Three slides in a laboratory instrument find their home position when a small flag enters a slotted optical switch, so 900 flags are needed a year. At the end of travel the slide's mounting face and the switch's mounting face are parallel and 14 mm apart; the switch has a slot 3.2 mm wide whose floor is 3 mm and whose beam is 6.5 mm above its own face, and the beam must be broken at least 2 mm before the end. Two M3 threads in the slide, 9 mm apart, lie on a line 7 mm to one side of the slot's middle plane, the flag carries no load, and drips of water or reagent may reach it.

An opaque blade at right angles to a screwed foot is all that's asked, so it is a bent angle of 1 mm stainless sheet, laser-cut and tumbled. Stainless needs no coating where it may get wet.

The blade is 10 mm high. At the end of travel its tip stands 4 mm from the switch's face. That is 2.5 mm past the beam and still 1 mm short of the slot's floor. Centred in the slot, it has 1.1 mm of air on each side.

The foot reaches 11 mm from the blade's middle plane and has two 3.4 mm holes, whose play lets the blade be centred before the screws are tightened. The 16 mm width leaves 1.8 mm of metal outside each hole. The inside bend radius is 1 mm, well clear of the screw heads.

The part in OpenSCAD (millimetres):

```openscad
// Home flag.

$fn = 96;

eps = 0.01;

CLEAR_3 = 3.4;

// Places mirrored about x = 0.
function pair(x, y) = [for (side = [-1, 1]) [side * x, y]];

FLAG_W = 16;
FLAG_H = 10;
FLAG_T = 1;
FLAG_FOOT = 11;
FLAG_HOLES = pair(4.5, 7);  // a flag breaks its beam 2.5 before the end of travel

function arc(c, r, from, to, n = $fn / 4) =
    [for (i = [0:n]) let (a = from + (to - from) * i / n) c + r * [cos(a), sin(a)]];

// Holes down from height z.
module bore(z, places, d, depth) {
    for (p = places)
        translate([p[0], p[1], z - depth - eps])
            cylinder(d = d, h = depth + 2 * eps);
}

// A bent angle with its outer corner at the origin and legs a along x, b along y.
module angle_section(a, b, t, r) {
    c = [r + t, r + t];
    polygon(concat(
        [[a, 0], [a, t]],
        arc(c, r, 270, 180),
        [[t, b], [0, b]],
        arc(c, r + t, 180, 270)
    ));
}

module flag() {
    difference() {
        translate([0, -FLAG_T / 2, 0])
            rotate([90, 0, 90])
                linear_extrude(FLAG_W, center = true)
                    angle_section(FLAG_FOOT + FLAG_T / 2, FLAG_H, FLAG_T, FLAG_T);
        bore(FLAG_T, FLAG_HOLES, CLEAR_3, FLAG_T);
    }
}

flag();
```
